A drive carrier slides into a server bay on two rails; this note covers the left one, 200,000 a year. It is swapped by hand in a warm room.

In mm, with x from the carrier's centre, y from its middle plane and z from its front: the steel frame's arm has its outer face at x -35.5 and ends at z 117.8. The bay's wall is at x -38.6 at the nearest, and its groove is 16.3 wide. The carrier must not rattle there.

The arm has 2.4 holes at y -3.3, z 20.2, 58 and 94, each in a dimple that stands out 0.6 and is 4.4 across at its top and 5.6 at its foot. M3 screws at y -4.5, z 26.1 and 102.7 have shoulders 3.8 x 1.2 that must bear on the arm, and heads 4.8 x 0.6. Two light guides, 1.4 wide and 1.2 thick, run along the arm at y 0.8 and 3.7. Spring fingers near the front, within y ±5, may be pushed in to x -36.7.

At its front the arm turns inward, through a corner bevelled 2.2 each way, into the frame's web, whose front face is at z 13.6. A thin steel shield in front of it has its back at z 10.7, and the rail must fill the gap between the two as far in as x -32.5. The light guides bend inward there, from z 15.4 on, and run to the front at x -34.1.

The rail fills most of the 3.1 mm between arm and wall: it is 2.9 mm thick, with its outer face at x -38.4. That leaves room for two grooves that hold the light guides against the arm, with 1.45 mm of plastic outside them.

It is moulded flat in PC-ABS, in two mould halves, so all pockets and grooves open inward or outward. Polyamide slides well but swells with moisture, and would bow between its fixings.

Three pegs pass the arm's holes and are heat-staked inside the dimples. The program draws them staked; they are moulded straight, 2.2 mm thick and 1.94 mm long, which gives the heads their plastic. The screw pockets go in to x -36.55, which leaves a floor of 1.03 mm under a 1.2 mm shoulder, so the screws clamp steel and not the plastic. That keeps the heads 0.175 mm off the floor, which can vary by some 0.05 mm as moulded. With pockets 0.15 mm shallower only 0.025 mm would be left, and on part of the rails the heads would land on the plastic first.

The body is 15 mm wide. On each edge a sprung bridge, 18 mm long and 1 mm thick, bulges 0.8 mm. Together they span 16.6 mm, so each gives 0.15 mm in the groove. The nose tapers to find its way in, and a recess near the front takes the spring fingers.

CAD program (FreeCAD, mm):

```python
"""Left rail."""

import math

import FreeCAD as App
import Part
from FreeCAD import Vector

DRIVE_W = 69.85
DRIVE_H = 15
MOUNT_Y = (14, 90.6)
MOUNT_Z = 3
HALF, DRIVE_END = DRIVE_H / 2, 116.7
FRAME_T = 0.6
FRAME_Z = 13.6
FRAME_CORNER = 2
FRAME_X = DRIVE_W / 2 + FRAME_T
RAIL_HOLES = [(MOUNT_Z - HALF, DRIVE_END - y) for y in MOUNT_Y]
RAIL_HOLE_D = 4
STAKES = [(-3.3, z) for z in (20.2, 58, 94)]  # y, z: the rails' pegs are heat-staked in dimples of the frame's arms
PEG_D = 2.2
PEG_HEAD = (3.6, 0.5)
DIMPLE = (4.4, 0.6)
RAIL_X, RAIL_TOP, REAR_POCKET_L = 38.4, 118.8, 8.7
POCKET_D = 6.8
POCKET_X = 36.55  # keeps the screws' heads 0.175 off the pockets' floor, so that their shoulders bear on the arm
BRIDGE_Z, BRIDGE_L, BRIDGE_T, BRIDGE_RISE, FOOT_X = 39.3, 18, 1, 0.8, 32.5
RAIL_FLANK = [(RAIL_X, 17), (37.7, 16), (37.1, 11.3)]  # x, z
EJECTOR_PADS, RAIL_NICK, NOSE_NOTCH = [(-2.2, 112.8), (1, 39)], (-2.3, 95.8), (-3.3, 2.9)
PIPE_Y, PIPE_W, PIPE_T, PIPE_TOP, PIPE_PLAY = (0.8, 3.7), 1.4, 1.2, 117.5, 0.3
PIPE_PATH = [(-36.2, PIPE_TOP), (-36.2, 15.4), (-34.1, 11.6), (-34.1, 0.2)]
LOOP_X = -36.7  # floor behind the side fingers' loops, which sink into the rail when it runs on the bay's wall
BEZEL_H = 10.6
WINDOW_W = 11
SHIELD_T = 0.1
SHIELD_TOP = BEZEL_H + SHIELD_T

INWARDS, OUTWARDS = Vector(1, 0, 0), Vector(-1, 0, 0)


def span(y0, y1, z0, z1, depth):
    """A block between limits, reaching inwards from the rail's outer face."""
    return Part.makeBox(depth, y1 - y0, z1 - z0, Vector(-RAIL_X, y0, z0))


def prism(points, y, width):
    """A polygon of x, z points, extruded to a width centred on y."""
    outline = [Vector(x, y - width / 2, z) for x, z in points]
    return Part.Face(Part.makePolygon(outline + outline[:1])).extrude(Vector(0, width, 0))


def arc(*points):
    """An arc through three y, z points."""
    return Part.Arc(*[Vector(0, y, z) for y, z in points]).toShape()


def slot(centre, reach, r):
    """The outline of a slot square to x; reach leads from its centre to that of one end."""
    tip = Vector(reach).normalize() * r
    side = INWARDS.cross(tip)
    a, b = centre + reach, centre - reach
    return Part.Wire(
        [
            Part.LineSegment(b - side, a - side).toShape(),
            Part.Arc(a - side, a + tip, a + side).toShape(),
            Part.LineSegment(a + side, b + side).toShape(),
            Part.Arc(b + side, b - tip, b - side).toShape(),
        ]
    )


def bridge_slits():
    """The slits behind the two bridges."""
    # the slit follows the bridge, 1 wide
    y, end, r = HALF - BRIDGE_T - 0.5, (BRIDGE_L - 1) / 2, 0.5
    radius = (end**2 + BRIDGE_RISE**2) / (2 * BRIDGE_RISE)
    angle = math.asin(end / radius)
    c, s = r * math.cos(angle), r * math.sin(angle)
    outline = Part.Wire(
        [
            arc((y + c, -end - s), (y + BRIDGE_RISE + r, 0), (y + c, end + s)),
            arc((y + c, end + s), (y - s, end + c), (y - c, end - s)),
            arc((y - c, end - s), (y + BRIDGE_RISE - r, 0), (y - c, s - end)),
            arc((y - c, s - end), (y - s, -end - c), (y + c, -end - s)),
        ]
    )
    slit = Part.Face(outline).extrude(Vector(-DRIVE_W, 0, 0))
    slits = [slit, slit.mirror(Vector(0, 0, 0), Vector(0, 1, 0))]
    return [each.translated(Vector(0, 0, BRIDGE_Z)) for each in slits]


def rail():
    """A rail for the server's own bay, with a foot under the frame's corner and a sprung bridge on each edge."""
    top = RAIL_TOP
    corner = FRAME_CORNER + 0.15
    section = [
        *RAIL_FLANK,
        (FRAME_X + 1, SHIELD_TOP),
        (FOOT_X, SHIELD_TOP),
        (FOOT_X, FRAME_Z),
        (FRAME_X - corner, FRAME_Z),
        (FRAME_X, FRAME_Z + corner),
        (FRAME_X, top - 3),
        (FRAME_X + 0.4, top),
        (RAIL_X, top),
    ]
    body = prism([(-x, z) for x, z in section], 0, 2 * (HALF + BRIDGE_RISE + 1))
    low, high = BRIDGE_Z - BRIDGE_L / 2, BRIDGE_Z + BRIDGE_L / 2
    below = [(-HALF, low), (-HALF, 0), (HALF, 0), (HALF, low)]
    above = [
        (HALF, high),
        (HALF, top - 3),
        (HALF - 1.2, top),
        (1.2 - HALF, top),
        (-HALF, top - 3),
        (-HALF, high),
    ]
    outline = Part.Wire(
        [
            Part.makePolygon([Vector(0, y, z) for y, z in below]),
            arc((HALF, low), (HALF + BRIDGE_RISE, BRIDGE_Z), (HALF, high)),
            Part.makePolygon([Vector(0, y, z) for y, z in above]),
            arc((-HALF, high), (-HALF - BRIDGE_RISE, BRIDGE_Z), (-HALF, low)),
        ]
    )
    side_view = Part.Face(outline).extrude(Vector(-DRIVE_W, 0, 0))
    body = body.common(side_view)
    for slit in bridge_slits():
        body = body.cut(slit)
    for y, z in RAIL_HOLES:
        body = body.cut(Part.makeCylinder(RAIL_HOLE_D / 2, DRIVE_W, Vector(0, y, z), OUTWARDS))

    # the screws' pockets, open to the edge, and a rebate along it with a lug in it
    (y, rear), (y, front) = RAIL_HOLES
    depth = RAIL_X - POCKET_X
    for z, length in ((rear, REAR_POCKET_L), (front, POCKET_D)):
        body = body.cut(Part.makeCylinder(POCKET_D / 2, depth, Vector(-RAIL_X, y, z), INWARDS))
        body = body.cut(span(-HALF - 1, y - 1, z - length / 2, z + length / 2, depth))
    body = body.cut(span(-HALF - 1, y - 2, SHIELD_TOP, front - 4.6, depth))

    # pegs, in seats for the frame's dimples; drawn with their staked heads, but moulded straight
    (d, deep), (head_d, head_h) = DIMPLE, PEG_HEAD
    for y, z in STAKES:
        arm = Vector(-FRAME_X, y, z)  # on the outer face of the frame's arm
        seat = Part.makeCone(d / 2 + deep + 0.1, d / 2 + 0.1, deep, arm, OUTWARDS)
        peg = Part.makeCylinder(PEG_D / 2, FRAME_T, arm, OUTWARDS)
        head = Part.makeCylinder(head_d / 2, head_h, arm, INWARDS)
        body = body.cut(seat).fuse(peg).fuse(head)
    return body.removeSplitter()


part = rail()

# grooves for the light pipes
floor = [(x - (PIPE_T + PIPE_PLAY) / 2, z) for x, z in PIPE_PATH]
groove = [
    (floor[0][0], RAIL_TOP),
    (floor[1][0], floor[1][1] - 0.3),
    (floor[2][0], floor[2][1] - 0.3),
    floor[3],
    (0, 0),
    (0, RAIL_TOP),
]
for y in PIPE_Y:
    part = part.cut(prism(groove, y, PIPE_W + PIPE_PLAY))

# room for the side fingers' loops, into which the grooves open
part = part.cut(span(-WINDOW_W / 2, WINDOW_W / 2, 0, RAIL_FLANK[0][1], RAIL_X + LOOP_X))
for y in PIPE_Y:
    part = part.cut(
        span(
            y - (PIPE_W + PIPE_PLAY) / 2,
            y + (PIPE_W + PIPE_PLAY) / 2,
            FRAME_Z,
            RAIL_FLANK[0][1],
            RAIL_X - FOOT_X,
        )
    )

# notch in the nose
part = part.cut(span(*NOSE_NOTCH, PIPE_TOP, RAIL_TOP + 1, 4))

# ejector pads
for y, z in EJECTOR_PADS:
    part = part.cut(Part.makeCylinder(2.1, 0.1, Vector(-RAIL_X, y, z), INWARDS))
nick = slot(Vector(-RAIL_X, *RAIL_NICK), Vector(0, 0, (3.2 - 1) / 2), 1 / 2)
part = part.cut(Part.Face(nick).extrude(Vector(0.6, 0, 0)))

# the foot is cored out
y, z = -HALF / 2, (SHIELD_TOP + FRAME_Z) / 2
reach, r = Vector(0, (5 - 0.8) / 2, 0), 0.8 / 2
draft = (FRAME_X - FOOT_X) * math.tan(math.radians(1))
core = Part.makeLoft(
    [slot(Vector(-FOOT_X, y, z), reach, r), slot(Vector(-FRAME_X, y, z), reach, r - draft)],
    True,  # solid
    True,  # ruled
)
part = part.cut(core)

result = part.removeSplitter()
Part.show(result)
```
